Each drive wheel of an 84 kg robot turns on an axle that also takes the torque from a gearbox to an arm outside the wheel. The arm drives the wheel through a pin that can be drawn, so the wheel itself must run free on the axle.

Datum: the wheel's middle plane, outward positive.

- Gearbox: hollow shaft, bore 14 mm, outside 24 mm, with a keyway for a 5 x 5 mm key, from −85 to −22 mm.
- Wheel: bronze-bushed hub, bore 14 mm, 36 mm long, centred on the datum.
- Arm: 8 mm thick, just outside the hub. Its 14 mm hole has two flats 11.1 mm apart.
- Load at the wheel: 210 N, doubled by bumps. Torque: 5 N m, 10 N m peak.
- Wet with disinfectant at times; no coating that the bush would wear through.
- Wheel and arm come off outward for service.
- 40 a year.

Everything sits on a 14 mm bore, so the axle is one 13.98 mm diameter with a single collar. I turn it from stainless 303, which cuts cleanly and needs no plating under the bush.

The bumped wheel load of 420 N acts 22 mm from the gearbox: 9.2 N m, or 34 MPa in a 14 mm shaft. The peak torque adds 19 MPa of shear. The collar, 18 mm across and 3.8 mm long, seats against the hollow shaft and stops 0.2 mm short of the hub. The arm seats at the end of two milled flats, again 0.2 mm from the hub, so tightening it can't pinch the wheel.

A 5 x 20 mm keyseat, 3 mm deep, lies in the middle of the gearbox shaft. Each end has an M6 thread 16 mm deep. The axle ends 0.5 mm inside both the gearbox shaft and the arm, so a washer there clamps them and not the axle's own end.

CAD program (build123d, mm):

```python
"""Axle."""

from build123d import *

WHEEL_HUB = 36  # its length
AXLE_D = 14
AXLE_PLAY = 0.2  # at each end of the wheel's hub
AXLE_COLLAR = 18
AXLE_FLATS = 11  # across them
AXLE_THREAD = (6, 16)
KEY = (5, 20)  # DIN 6885 A 5 x 5 x 20
KEY_DEPTH = 3
DRIVE_ARM = (36, 8, 30, 20)  # from the axle to the pin, thickness, width at each
CHEEK_GAP = 24.5  # from the wheel's middle to the gearbox
GEARBOX = (58, 80, 40, 57)  # worm gearbox size 030: across its faces, length, below and above the axle
GEARBOX_PILOT = (55, 2.5)
SLEEVE_L = GEARBOX[0] + 2 * GEARBOX_PILOT[1]
GEARBOX_MIDDLE = -CHEEK_GAP - GEARBOX[0] / 2
ARM_SEAT = WHEEL_HUB / 2 + AXLE_PLAY
ARM_FACE = ARM_SEAT + DRIVE_ARM[1]
FIT = 0.02  # play of a shaft in a reamed bore
PITCH = {3: 0.5, 4: 0.7, 5: 0.8, 6: 1, 8: 1.25}
UP, DOWN = (0, 0, 1), (0, 0, -1)
RISING = (Align.CENTER, Align.CENTER, Align.MIN)
HANGING = (Align.CENTER, Align.CENTER, Align.MAX)
SIDES = (1, -1)
CUT = Mode.SUBTRACT


def at(x, y, z, way=UP, x_dir=None):
    """A place whose z axis points along way."""
    return Location(Plane((x, y, z), x_dir=x_dir or ((0, 1, 0) if abs(way[0]) == 1 else (1, 0, 0)), z_dir=way))


def bore(d, depth, *places):
    """Holes into the open part, down each place's z axis."""
    with Locations(*places):
        Cylinder(d / 2, depth, align=HANGING, mode=CUT)


def tapped(d, depth, *places):
    """Blind threads, drilled three pitches deeper."""
    bore(d, depth, *places)
    bore(d - PITCH[d], depth + 3 * PITCH[d], *places)


def half_section(*points):
    """The (radius, z) outline that a round piece is revolved from."""
    with BuildSketch(Plane.XZ) as section:
        Polygon(*points, align=None)
    return section.sketch


def keyseat(d, z):
    """The outline of a keyseat along z, on the +x side of a shaft of diameter d."""
    with BuildSketch(Plane.YZ.offset(d / 2 - KEY_DEPTH)) as seat:
        with Locations((0, z)):
            SlotOverall(KEY[1], KEY[0], rotation=90)
    return seat.sketch


AXLE_SPAN = (GEARBOX_MIDDLE - SLEEVE_L / 2 + 0.5, ARM_FACE - 0.5)  # its end screws clamp sleeve and drive arm, and leave the wheel free

r, collar, low, (start, end) = (AXLE_D - FIT) / 2, AXLE_COLLAR / 2, GEARBOX_MIDDLE + SLEEVE_L / 2, AXLE_SPAN
with BuildPart() as axle:
    revolve(half_section((0, start), (r - 0.5, start), (r, start + 0.5), (r, low), (collar, low), (collar, -ARM_SEAT), (r, -ARM_SEAT), (r, end - 0.5), (r - 0.5, end), (0, end)))
    extrude(keyseat(AXLE_D, GEARBOX_MIDDLE), KEY_DEPTH, mode=CUT)
    with Locations(*[(0, side * AXLE_D / 2, ARM_SEAT) for side in SIDES]):
        Box(AXLE_D, AXLE_D - AXLE_FLATS, DRIVE_ARM[1], align=RISING, mode=CUT)
    tapped(*AXLE_THREAD, at(0, 0, end), at(0, 0, start, DOWN))

result = axle.part
```
